Crankshaft and first worm of a hand-driven tilt gear; 300 a year.

- Datum: the plane through the driven wheel's axis. Positive is towards the crank.
- Wheel: bronze, 20 teeth, normal module 1.5, right-handed, 30.54 mm pitch diameter, centres 23.27 mm apart. One turn moves two teeth.
- Far support: 10 mm bore, −18 to −35 mm.
- Room: 24 mm bore from −18 to 74 mm; the shaft enters from the crank side.
- Iron bush: 15 mm bore, 85 to 123 mm, with an O-ring outside it.
- Thrust ball bearings, 15 × 28 × 9 mm, at 75.8 to 84.8 and 125.8 to 134.8 mm.
- Handwheel: 12 mm bore, 4 mm key, hub from 135.9 to 165.9 mm, on a 12 × 18 × 1 mm shim. An end cap with an M5 screw clamps it.
- Load: 60 N at 48 mm radius, 2.9 N m; thrust up to 2.9 × 10 / 0.0153 = 1.9 kN, either way.
- Grease inside, coolant outside.

Two teeth a turn means a two-start thread. On a 16 mm pitch diameter its lead angle is 10.8°, which loses less to friction than a single start would.

The shaft is turned from 42CrMo4 in one piece, nitrided for wear against the bronze, and ground on its journals.

Diameters step so that everything fits from the crank end. A 21.5 mm collar ends at 75.8 mm and pushes on the inner bearing. The 14.97 mm journal ends at 134.9 mm, where the shim rests on its shoulder. The shim overlaps the outer bearing's washer and so holds the shaft the other way, with 0.1 mm of end play.

Beside the thread the neck is 12 mm, just under the 12.25 mm root, so the tool can run out. A 9.96 mm nose steadies the far end over 14 mm.

The keyed end stops 0.5 mm short of the wheel's hub, so the cap clamps the wheel and not the shaft.

The model, in FreeCAD:

```python
"""Input worm."""

import FreeCAD as App
import Part
from FreeCAD import Vector
from math import asin, cos, degrees, pi, radians, tan

PLAY = 0.04
CLOSE = 0.03
SNUG = 0.02
END_PLAY = 0.1
SHIM = 1


class Drive:
    """A right-handed worm and its throated wheel, 20 degree pressure angle."""
    def __init__(self, module, teeth, starts, worm_d, worm_l):
        self.module = module
        self.teeth = teeth
        self.starts = starts
        self.worm_d = worm_d
        self.worm_l = worm_l

    @property
    def helix(self): return degrees(asin(self.starts * self.module / self.worm_d))
    @property
    def pitch(self): return pi * self.module / cos(radians(self.helix))
    @property
    def lead(self): return self.starts * self.pitch
    @property
    def wheel_d(self): return self.teeth * self.pitch / pi
    @property
    def centres(self): return (self.wheel_d + self.worm_d) / 2
    @property
    def worm_tip(self): return self.worm_d + 2 * self.module
    @property
    def worm_root(self): return self.worm_d - 2.5 * self.module

    def gap(self, d):
        """Width of the worm's groove at diameter d."""
        return self.pitch / 2 + (d - self.worm_d) * tan(radians(20))


class Bearing:
    """A thrust ball bearing, ISO 104. It centres on its shaft, and floats in its seat."""
    def __init__(self, bore, height):
        self.bore = bore
        self.height = height


FIRST = Drive(1.5, 20, 2, 16, 24)
TILT = Drive(2.5, 36, 1, 28, 32)
INPUT_BEARING = Bearing(15, 9)
BOSS_Y = -182
BUSH_L = 38
BUSH_FLANGE = (56, 12)
TILT_HUB = 30
NOSE_D = 10
NOSE_END = -32
BOSS_Z = -BOSS_Y - TILT.centres
INPUT_SHOULDER = BOSS_Z + BUSH_FLANGE[1] + END_PLAY
TILT_WHEEL_Z = INPUT_SHOULDER + SHIM
TILT_KEY = (4, 16, TILT_WHEEL_Z + 14, 2.5)
TILT_SEAT = 12


def outline(points):
    """A face through the points."""
    return Part.Face(Part.makePolygon(points + points[:1]))


def half_section(points):
    """Half section of a turned piece, through (diameter, z) or (diameter, z, chamfer)."""
    corners = [Vector(p[0] / 2, 0, p[1]) for p in points]
    profile = []
    for i, (corner, point) in enumerate(zip(corners, points)):
        if len(point) > 2:
            for neighbour in (corners[i - 1], corners[(i + 1) % len(corners)]):
                profile.append(corner + (neighbour - corner).normalize() * point[2])
        else:
            profile.append(corner)
    return outline(profile)


def turn(points):
    return half_section(points).revolve(Vector(0, 0, 0), Vector(0, 0, 1), 360)


def worm_groove(body, drive):
    """The worm's groove, which crosses +x at z = 0."""
    root, over = drive.worm_root, drive.worm_tip + 0.4
    section = outline([Vector(d / 2, 0, way * drive.gap(d) / 2) for d, way in ((root, -1), (over, -1), (over, 1), (root, 1))])
    sweep = Part.BRepOffsetAPI.MakePipeShell(Part.makeHelix(drive.lead, drive.lead, drive.worm_d / 2))
    sweep.setBiNormalMode(Vector(0, 0, 1))
    sweep.add(section.OuterWire)
    sweep.build()
    sweep.makeSolid()
    coil = sweep.shape()
    reach = int(drive.worm_l / 2 / drive.pitch) + 1
    for k in range(-reach - drive.starts, reach + 1):
        body = body.cut(coil.translated(Vector(0, 0, k * drive.pitch)))
    return body


def keyway(body, key, d):
    width, length, middle, depth = key
    x, r, straight = d / 2 - depth, width / 2, (length - width) / 2
    a = Vector(x, -r, middle - straight)
    b = Vector(x, -r, middle + straight)
    c = Vector(x, r, middle + straight)
    e = Vector(x, r, middle - straight)
    slot = Part.Wire([
        Part.LineSegment(a, b).toShape(),
        Part.Arc(b, Vector(x, 0, middle + length / 2), c).toShape(),
        Part.LineSegment(c, e).toShape(),
        Part.Arc(e, Vector(x, 0, middle - length / 2), a).toShape(),
    ])
    return body.cut(Part.Face(slot).extrude(Vector(depth + 1, 0, 0)))


INPUT_NECK, INPUT_COLLAR, INPUT_END = 28, BOSS_Z - BUSH_L - INPUT_BEARING.height, TILT_WHEEL_Z + TILT_HUB - 0.5
INPUT_TAP, INPUT_CORE = INPUT_END - 15, INPUT_END - 17.5
INPUT_WORM = [(0, NOSE_END), (NOSE_D - PLAY, NOSE_END, 0.5), (NOSE_D - PLAY, -FIRST.worm_l / 2), (FIRST.worm_tip, -FIRST.worm_l / 2), (FIRST.worm_tip, FIRST.worm_l / 2), (12, FIRST.worm_l / 2), (12, INPUT_NECK), (21.5, INPUT_NECK), (21.5, INPUT_COLLAR),
              (INPUT_BEARING.bore - CLOSE, INPUT_COLLAR), (INPUT_BEARING.bore - CLOSE, INPUT_SHOULDER, 0.5), (TILT_SEAT - SNUG, INPUT_SHOULDER), (TILT_SEAT - SNUG, INPUT_END, 0.5),
              (5, INPUT_END), (5, INPUT_TAP), (4.2, INPUT_TAP), (4.2, INPUT_CORE), (0, INPUT_CORE)]

worm = turn(INPUT_WORM)
worm = worm_groove(worm, FIRST)
worm = keyway(worm, TILT_KEY, TILT_SEAT)

result = worm
Part.show(result)
```
